This is one wall of a robot arm's turret. It holds the shoulder servo and anchors the rod that keeps the gripper level. Datum: the shoulder axis, x to the rear, z up.

- Servo: body 22.8 x 12.2 mm, centred at (5.3, 0), passing through the wall. A collar outside traps its ears by screws at (5.3, 9.7) and (5.3, -9.7).
- Levelling rod: pivots at (41, 19) on the outer face, with up to 1.5 N in it.
- Floor: tabs 14 x 3 mm centred at (1.5, -23.4) and (33.5, -23.4).
- Cross plates, 3 mm thick, at x = -10 and 45. Each has tabs 3.4 mm high at z = -14.75 and -26.25, and a captive M3 nut at z = -20.5.
- Screw heads on the deck reach z = -34.
- The turret turns about x = 13.5, and a circuit board begins 47 mm behind that axis. The wall's outer face is 24.3 mm from the turret's middle.
- Servo torque 0.15 N m at stall. 2,000 a year.

Every neighbour meets this wall in one plane, so it is a 3 mm acrylic plate, laser-cut with its slots and window in one pass.

The lower edge is 65 mm long at z = -30, 4 mm above the deck's screws. Its rear end, at x = 50, swings at a radius of 43.8 mm and passes the board with 3 mm to spare. The top edge rises to the rear to carry the rod's anchor, where about 2.9 mm of acrylic stands round an M3 thread. A thread there saves a nut on the inside.

The window is 23.3 x 12.7 mm. The two collar screws also run in M3 threads of the plate, so the servo can be clamped from outside alone. The tab slots have 0.25 mm of play. Screws through 3.2 mm holes between each pair of cross-plate tabs pull the box together. All outer corners have a 3 mm radius.

CAD program (FreeCAD, mm):

```python
"""Right side. Rises to the rear, where it anchors the levelling rod.

The origin is the middle of the lower edge, x to the rear and y up; the shoulder axis lies at (-17.5, 30). The outer face is on z = 0.
"""

import FreeCAD as App
import Part
from FreeCAD import Vector

CHASSIS_Z = 49.5
POST_L = 30
SHEET = 3
DECK_Z = CHASSIS_Z + POST_L
M3 = 3
FREE_M3 = 3.2
TAB_PLAY = 0.25
CORNER = 3
SERVO_L = 22.8
SERVO_W = 12.2
SERVO_NOSE = 6.1
HORN_Z = 15.1
SERVO_MID = SERVO_L / 2 - SERVO_NOSE
WINDOW = (SERVO_L + 0.5, SERVO_W + 0.5)
BASE_Z = DECK_Z + 2 * SHEET
TURRET_X, TURRET_Z = -43, 92.5  # middle of the sides' lower edges
SIDE_L = 65
SIDE_H = 43
CROSS_X = 27.5
CROSS_SCREW = 9.5
CROSS_TAB = 3.4
CROSS_TAB_PITCH = 11.5
FLOOR_TAB = 14
FLOOR_TAB_X = 16
COLLAR_SCREWS = 19.4
FLOOR_Z = BASE_Z + HORN_Z - SHEET
SHOULDER = (-60.5, 122.5)
LEVEL_REAR = (41, 19)


def plus(a, b):
    return (a[0] + b[0], a[1] + b[1])


SIDE_SHOULDER = (SHOULDER[0] - TURRET_X, SHOULDER[1] - TURRET_Z)


def holes(diameter, *points):
    return [Part.makeCylinder(diameter / 2, SHEET + 2, Vector(x, y, -1)) for x, y in points]


def windows(size, *points):
    length, width = size
    return [Part.makeBox(length, width, SHEET + 2, Vector(x - length / 2, y - width / 2, -1)) for x, y in points]


def tab_slots(length, *points, upright=False):
    size = (length + TAB_PLAY, SHEET + TAB_PLAY)
    return windows(size[::-1] if upright else size, *points)


def side_openings():
    """What both turret sides have: servo window, holes for the collar's screws, and slots for the floor and the cross plates."""
    servo = plus(SIDE_SHOULDER, (SERVO_MID, 0))
    openings = windows(WINDOW, servo)
    openings += holes(M3, *[plus(servo, (0, s * COLLAR_SCREWS / 2)) for s in (-1, 1)])
    openings += tab_slots(FLOOR_TAB, *[(s * FLOOR_TAB_X, FLOOR_Z + SHEET / 2 - TURRET_Z) for s in (-1, 1)])
    for x in (-CROSS_X, CROSS_X):
        openings += holes(FREE_M3, (x, CROSS_SCREW))
        openings += tab_slots(CROSS_TAB, *[(x, CROSS_SCREW + s * CROSS_TAB_PITCH / 2) for s in (-1, 1)], upright=True)
    return openings


anchor = plus(SIDE_SHOULDER, LEVEL_REAR)
corners = [(-SIDE_L / 2, 0), (SIDE_L / 2, 0), (SIDE_L / 2, SIDE_H - 2), plus(anchor, (2.5, 5)), (-SIDE_L / 2, SIDE_H - 1.5)]
outline = Part.makePolygon([Vector(x, y, 0) for x, y in corners + corners[:1]])
side = Part.Face(outline).extrude(Vector(0, 0, SHEET))
side = side.makeFillet(CORNER, [e for e in side.Edges if e.BoundBox.ZLength > SHEET / 2])
side = side.cut(side_openings() + holes(M3, anchor))

result = side
Part.show(result)
```
